20 a year, two to a machine: the plain bearings of a wick spool.

Each sits in one end of an aluminium core with a 14 mm bore, 15 mm deep, and turns with it on a fixed stainless spindle of 10 mm. Outside the core, a fixed felt washer of 19.5 mm presses against the bush with 25 N as the spool's brake, so the bush must offer it a smooth face. There is about 2 mm of length for whatever stands outside the core.

When a roll is changed, a flange with a 20.25 mm bore slides off over the end. It must not catch.

The roll weighs up to 1 kg and the wick pulls with up to 20 N. Speed is at most about 220 rpm, in short steps. No oil: it would reach the felt and the wick.

Running dry on stainless steel at this load suits acetal. If one bush took all 30 N, the pressure would be 30 / (10 x 15) = 0.2 N/mm².

The body is 14.08 mm across and 14 mm long, a press fit that ends 1 mm before the seat's floor, so the flange always seats. Pressing it in closes the bore by about 0.1 mm. I therefore bore it 10.2 mm, and about half of that clearance remains on the spindle. The wall is about 1.9 mm.

The flange is 2 mm thick and 19.5 mm across. It covers the whole felt washer and still passes through the 20.25 mm bore when the roll is changed. It also keeps the felt off the core's edge.

Seat, shoulder and bore are turned in one chucking. The brake face is on the flange's other side, where the bush is parted off. It is therefore faced smooth in a second chucking, with the seat held lightly in a collet and the shoulder against the collet's face, so it runs square to the spindle. Both mouths of the bore have a 0.5 mm chamfer.

The model, in FreeCAD:

```python
"""Spool bush."""

import FreeCAD as App
import Part
from FreeCAD import Vector

LEAD_IN = 0.5
BUSH_D, BUSH_L, BUSH_FLANGE, BUSH_PRESS, BRAKE_D = 14, 14, 2, 0.08, 19.5
SPINDLE_HOLE = 10.2


def turn(profile):
    """Revolves a half section of (radius, z) about Z."""
    points = [Vector(r, 0, z) for r, z in profile]
    section = Part.Face(Part.makePolygon(points + points[:1]))
    return section.revolve(Vector(0, 0, 0), Vector(0, 0, 1), 360)


def barrel(d, z0, z1, edge=LEAD_IN):
    """The outside of a turned length, chamfered at both ends."""
    return [(d / 2 - edge, z0), (d / 2, z0 + edge), (d / 2, z1 - edge), (d / 2 - edge, z1)]


def passage(d, z1, z0, top=LEAD_IN, bottom=LEAD_IN):
    """The inside of a turned length from the top down, chamfered at both mouths."""
    return [(d / 2 + top, z1), (d / 2, z1 - top), (d / 2, z0 + bottom), (d / 2 + bottom, z0)]


BUSH_PROFILE = [(BRAKE_D / 2, -BUSH_FLANGE), (BRAKE_D / 2, 0), ((BUSH_D + BUSH_PRESS) / 2, 0), *barrel(BUSH_D + BUSH_PRESS, 0, BUSH_L)[2:]]

bush = turn(BUSH_PROFILE + passage(SPINDLE_HOLE, BUSH_L, -BUSH_FLANGE))

result = bush
Part.show(result)
```
